- Upright cross-wall in a pallet shuttle's chassis; 300 a year. Datum: centreline Y 0, rail top Z 0.
- Joins side plates at Y ±413, floor at Z 6 and deck at Z 116.
- Travel motor and gearbox, on opposite faces, share the axis Y −95, Z 48: 70 mm spigots, 3 and 8 long, and M6 screws on a 90 circle. Peak reaction 89 N m.
- Two 20 mm shafts at Y ±284, Z 72.5 run in 6004 bearings (42 x 12), about 1 kN each.
- Guide blocks at Y ±349: six M6 threads each, at ±16, Z 57, 71 and 85.
- Passing through: a 16 mm shaft at Y 0, Z 48; chains outside Y ±374, at Z 19–28 and 55–80; over them a guard with leads tied on it, outside Y ±383, at Z 92–100; descending ribs at Y ±302–342, to Z 95; leads at Y −230 to −160, above Z 62; a battery socket at Y 184–248, above Z 86.

This wall aligns a motor with its gearbox, so one through bore does both. The two spigots take 3 + 8 = 11 mm of its 15 mm thickness, and the motor's screws pass through the wall into the gearbox.

I cut the outline from S355 by laser and bore the precise seats on the mill. Fifteen millimetres also leaves a 3 mm shoulder behind each 12 mm bearing. Tapped edges take screws from the side plates, floor and deck without brackets; they are drilled in a jig.

The body stops at Y ±372 to clear the chains. A tab from Z 30.5 to 52.5 passes between the two runs of each chain to the side plate, and an ear above Z 100 gives a second fixing.

Notches for ribs, leads and battery socket are open at the top, so those parts drop in from above. The ribs have 2.5 mm of room below.

The part in CadQuery (millimetres):

```python
"""Motor partition, drawn flat: X is the brief's Y, Y is its Z, and Z runs through the thickness from the gearbox's face to the motor's."""

from math import radians, sqrt, tan
import cadquery as cq

BOTH = (-1, 1)
LEAD = 0.5                                  # lead-in on shaft ends, bores and seats
PITCH = {2.5: 0.45, 3: 0.5, 4: 0.7, 5: 0.8, 6: 1, 8: 1.25, 10: 1.5}
TAP_DRILL = {2.5: 2.05, 3: 2.5, 4: 3.3, 5: 4.2, 6: 5, 8: 6.8, 10: 8.5}
CLEARANCE = {2.5: 2.9, 3: 3.4, 4: 4.5, 5: 5.5, 6: 6.6, 8: 9, 10: 11}
BEARINGS = {6004: (20, 42, 12), 6005: (25, 47, 12), 6205: (25, 52, 15), 6206: (30, 62, 16)}
GRIP = 0.01                                 # by which a seat is tight on a bearing's outer ring
SEATS = {number: outside - GRIP for number, (_, outside, _) in BEARINGS.items()}
STRIP_Y = 349
STRIP_Z = 120
RIB_SIZE = (20, 25)
RIB_OFFSET = 37
RIB_Y = STRIP_Y - RIB_OFFSET
RIB_PLAY = 2.5
POST_FLANGE = (52, 10)
BUSH_FLANGE = (39, 3.5)
BUSH_LONG = 60
BLOCK_SIZE, BLOCK_SCREWS = (50, 45, BUSH_LONG - BUSH_FLANGE[1]), [(y, z) for y in (-16, 16) for z in (7, 21, 35)]
FLOOR_Z = 6
DECK_Z = 116
SIDE_Y = 413
PARTITION_T = 15
PARTITION_SCREWS, PARTITION_DOWEL, PARTITION_TAB = (36, 108), 47, (30.5, 52.5)   # the tab reaches through the lane chain's loop
FLOOR_SCREWS = (-330, -45, 45, 330)
DRIVE_Z = 48
TRAVEL_MOTOR_Y = -95
MOTOR_SPIGOT = 70
MOTOR_CIRCLE = 90
CRANK_Z = 61
MODULE = 2
GEAR_TEETH = 45
PINION_TEETH = 21
GEAR_CENTRES = MODULE * (GEAR_TEETH + PINION_TEETH) / 2
LAY_Z = 72.5
LAY_Y = STRIP_Y - sqrt(GEAR_CENTRES ** 2 - (LAY_Z - CRANK_Z) ** 2)


def mirrored(half):
    """The whole of an outline from its half at +X."""
    return [*half, *[(-x, y) for x, y in reversed(half)]]


def window(size, centre, radius):
    return (
        cq.Workplane("XY")
        .center(*centre)
        .rect(*size)
        .extrude(PARTITION_T)
        .edges("|Z")
        .fillet(radius)
    )


def turned(profile):
    """A hole's tool, from its (radius, depth) points; it runs along +Y from the origin."""
    return cq.Workplane("XY").polyline(profile).close().revolve(360, (0, 0, 0), (0, 1, 0))


def tapped(size, depth):
    r, core = size / 2, TAP_DRILL[size] / 2
    pilot = round(depth + 2.5 * PITCH[size], 1)
    return turned([(0, 0), (r, 0), (r, depth), (core, depth), (core, pilot), (0, pilot + core / tan(radians(59)))])


def reamed(d, depth):
    r, core = d / 2, round(d - 0.2, 1) / 2
    return turned([(0, 0), (r + LEAD, 0), (r, LEAD), (r, depth), (core, depth), (0, depth + core / tan(radians(59)))])


PLATE_SCREW_Y = STRIP_Y + 8
BLOCK_Z = STRIP_Z - POST_FLANGE[1] - BUSH_FLANGE[1] - BLOCK_SIZE[2]
KEEPERS = [(s * LAY_Y, LAY_Z - 32) for s in BOTH]   # a washer here overlaps the bearing's outer ring
BLOCK_POINTS = [(s * STRIP_Y + y, BLOCK_Z + z) for s in BOTH for y, z in BLOCK_SCREWS]
LAY_POINTS = [(s * LAY_Y, LAY_Z) for s in BOTH]
MOTOR_AT = (TRAVEL_MOTOR_Y, DRIVE_Z)

# Its ends clear the chains
short, (low, high) = 372, PARTITION_TAB
edge = mirrored([(short, FLOOR_Z), (short, low), (SIDE_Y, low), (SIDE_Y, high), (short, high), (short, 100), (SIDE_Y, 100), (SIDE_Y, DECK_Z)])
partition = cq.Workplane("XY").polyline(edge).close().extrude(PARTITION_T)
partition = (
    partition.edges("|Z")
    .filter(lambda e: abs(e.Center().x) < short + 1 and low - 1 < e.Center().y < high + 1)
    .fillet(3)
)
partition = (
    partition.edges("|Z")
    .filter(lambda e: abs(e.Center().x) < short + 1 and 99 < e.Center().y < 101)
    .fillet(4)
)

# cable ways (from, to, floor) and the ribs' notches are open at the top, with round corners
for a, b, z in [(-236, -154, 60), (180, 250, 84)]:
    partition = partition.cut(window((b - a, 2 * (DECK_Z - z)), ((a + b) / 2, DECK_Z), 6))
for s in BOTH:
    notch = [2 * (size + RIB_PLAY) for size in RIB_SIZE]
    partition = partition.cut(window(notch, (s * (RIB_Y + RIB_SIZE[0] / 2), STRIP_Z), 4))

# Holes from the motor's face
partition = (
    partition.faces(">Z").workplane(origin=(0, 0, PARTITION_T))
    .pushPoints([(0, DRIVE_Z)]).hole(24)
    .faces(">Z").workplane(origin=(0, 0, PARTITION_T))
    .pushPoints(LAY_POINTS).hole(36)
    .faces(">Z").workplane(origin=(0, 0, PARTITION_T))
    .pushPoints(LAY_POINTS).hole(SEATS[6004], BEARINGS[6004][2])
    .faces(">Z").workplane(origin=(0, 0, PARTITION_T))
    .pushPoints([MOTOR_AT]).hole(MOTOR_SPIGOT)
    .faces(">Z").edges("%CIRCLE").filter(lambda e: e.radius() > 20).chamfer(LEAD)
    .faces(">Z").workplane(origin=(0, 0, PARTITION_T))
    .pushPoints(BLOCK_POINTS).hole(CLEARANCE[6])
    .faces(">Z").workplane(origin=(0, 0, PARTITION_T))
    .pushPoints(KEEPERS).hole(6)
    .faces(">Z").workplane(origin=(*MOTOR_AT, PARTITION_T))
    .polarArray(MOTOR_CIRCLE / 2, 45, 360, 4).hole(CLEARANCE[6])
)

# Holes in the edges
for s in BOTH:
    inward = ((0, 0, 0), (0, 0, 1), s * 90)
    for z in PARTITION_SCREWS:
        partition = partition.cut(tapped(6, 14).rotate(*inward).translate((s * SIDE_Y, z, PARTITION_T / 2)))
    partition = partition.cut(reamed(6, 11).rotate(*inward).translate((s * SIDE_Y, PARTITION_DOWEL, PARTITION_T / 2)))
    partition = partition.cut(
        tapped(3, 8).rotate((0, 0, 0), (0, 0, 1), 180).translate((s * PLATE_SCREW_Y, DECK_Z, PARTITION_T / 2))
    )
for y in FLOOR_SCREWS:
    partition = partition.cut(tapped(5, 10).translate((y, FLOOR_Z, PARTITION_T / 2)))

result = partition
```
